- Two hundred a year of a sliding coupling that joins a gearbox shaft to one of two gears, or to neither.
- Datum: the middle of the shaft's cross. Its four arms are 8 mm wide, reach to radius 9.2 mm, and run from -8.6 to +8.6 mm.
- The gears' faces stand at -11.5 and +11.5 mm. Each has four dogs 2.7 mm high, between radii 6.5 and 9.2 mm, in line with the arms and narrowed for 6 degrees of play.
- A fork moves the coupling 6 mm each way. Its blade is 4 mm thick, with an inner radius of 11.7 mm.
- A parallel shaft, 11.5 mm thick, turns 21 mm away.
- Torque up to 8 N·m, both ways; it may be drawn out under some load.
- Greased and sealed in.

Length decides whether this part works. At 10.6 mm its ends stand 3.5 mm clear of the dogs in the middle position. Moved 6 mm, it covers 2.5 mm of the dogs and stops 0.2 mm short of the gear, with 7.9 mm still on the shaft's cross.

One cross-shaped bore fits both shaft and dogs. Its arms are 8.25 mm wide, which leaves 0.25 mm to slide after hardening, and reach to radius 9.4 mm. The outside is 28 mm, 1.25 mm clear of the parallel shaft. A groove 4.4 mm wide and 23 mm in diameter takes the fork, and leaves about 2 mm of wall over the arms.

The ring is turned; the cross is rough-milled, then broached, so all four arms share the load. The dogs press on it with 38 MPa at 8 N·m. Case-hardened 16MnCr5 keeps the edges from rounding as they engage.

The model, in CadQuery:

```python
"""Dog ring."""

import cadquery as cq

LEAD_IN = 0.5
SLIDE_PLAY = 0.25
END_PLAY = 0.2
RING_L = 10.6
RING_D = 28
RING_GROOVE_D = 23
CROSS_W = 8
CROSS_R = 9.2
FORK_T = 4


def cross_bore():
    half, end = (CROSS_W + SLIDE_PLAY) / 2, CROSS_R + END_PLAY
    arm = [(half, -half), (end - 0.9, -half), (end, -1.6), (end, 1.6), (end - 0.9, half)]
    return [(u * c - v * s, u * s + v * c) for c, s in ((1, 0), (0, 1), (-1, 0), (0, -1)) for u, v in arm]


half, groove = RING_L / 2, FORK_T / 2 + END_PLAY

fork_groove = (
    cq.Workplane("XY", origin=(0, 0, -groove))
    .circle(RING_D / 2 + 1)
    .circle(RING_GROOVE_D / 2)
    .extrude(2 * groove)
)
cross = cq.Workplane("XY", origin=(0, 0, -half)).polyline(cross_bore()).close().extrude(RING_L)

result = (
    cq.Workplane("XY", origin=(0, 0, -half))
    .circle(RING_D / 2)
    .extrude(RING_L)
    .faces("|Z")
    .edges()
    .chamfer(LEAD_IN)
    .cut(fork_groove)
    .cut(cross)
)
```
